Needed: the core of a plastic ravioli roller, which carries the crank's torque along the roller to a gear. Lengths are from the shaft's crank end.

- Crank socket: a hexagon bore, 9.98 mm across flats, pressed on from 0 to 8 mm. The crank's tip stops 0.5 mm outside 0.
- Roller: two moulded halves, closed round the shaft and welded. Nine ribs hold a hexagon 10 mm across flats. The far end wall, from 144.5 to 146.5 mm, has a round 8.7 mm hole and must fix the roller lengthwise.
- Gear: the same 9.98 mm hexagon bore, pressed on from 146.7 to 156.7 mm, and secured by an 8 mm DIN 6799 clip, 1 mm thick.
- Cover: inner face at 160.9 mm.
- Torque: up to 3.6 N·m.
- Enclosed, but in a damp kitchen.
- Two per machine, 100,000 a year.

Socket, ribs and gear all grip the same hexagon, so drawn hexagon bar, 10 mm across flats, needs no work on its flats. At exactly 10 mm, the presses have 0.02 mm of interference. Stock bar is drawn to h11, though, so it may measure only 9.91 mm and sit 0.07 mm loose in both bores. The bar must therefore be ordered drawn to 10 mm +0/−0.02 across flats; with 0.005 mm of nickel on each flat, the presses then have 0.01 to 0.03 mm of interference. I choose free-cutting steel 11SMnPb30, since all that remains is sawing, facing and two grooves, and nickel against damp.

The first groove, 8.5 mm in diameter from 144.4 to 146.6 mm, takes the roller's end wall. The halves close into it before they are welded, and its shoulders then fix the roller lengthwise with 0.1 mm at each side.

This neck is also the weakest section that carries torque: 16 × 3,600 / (π × 8.5³) = 30 MPa, which is low for steel.

The second groove, 8 mm in diameter, starts 0.1 mm beyond the gear and takes the clip. The shaft ends at 159.5 mm, which leaves 1.65 mm of metal behind the clip and 1.4 mm to the cover.

The part in CadQuery (millimetres):

```python
"""Forming shaft. z = 0 lies 72.5 mm from its crank end, and z runs toward the gear."""

import math

import cadquery as cq

INNER = 75
BUSH_L = 2
ROLLER_END = 74
COLLAR = 1.5
COLLAR_X = ROLLER_END - COLLAR
GEAR_X = INNER + BUSH_L + 0.2
TIMING_FACE = 7
SHELL_T = 2
SHAFT_AF = 10
NECK_D = 8.5
CLIP_D = 8
CLIP_T = 1
SHAFT_END = 87
CLIP_X = GEAR_X + TIMING_FACE + 0.1


def turn_grooves(grooves):
    """The rings that a grooving tool takes away; each is (diameter, start, width)."""
    rings = cq.Workplane("XY")
    for diameter, start, width in grooves:
        rings = rings.add(
            cq.Workplane("XY", origin=(0, 0, start))
            .circle(diameter + 2)
            .circle(diameter / 2)
            .extrude(width)
        )
    return rings


SHAFT_GROOVES = [(NECK_D, ROLLER_END - SHELL_T - 0.1, SHELL_T + 0.2), (CLIP_D, CLIP_X, CLIP_T + 0.05)]

shaft = (
    cq.Workplane("XY", origin=(0, 0, -COLLAR_X))
    .polygon(6, SHAFT_AF / math.cos(math.radians(30)))
    .extrude(COLLAR_X + SHAFT_END)
    .cut(turn_grooves(SHAFT_GROOVES))
)

result = shaft
```
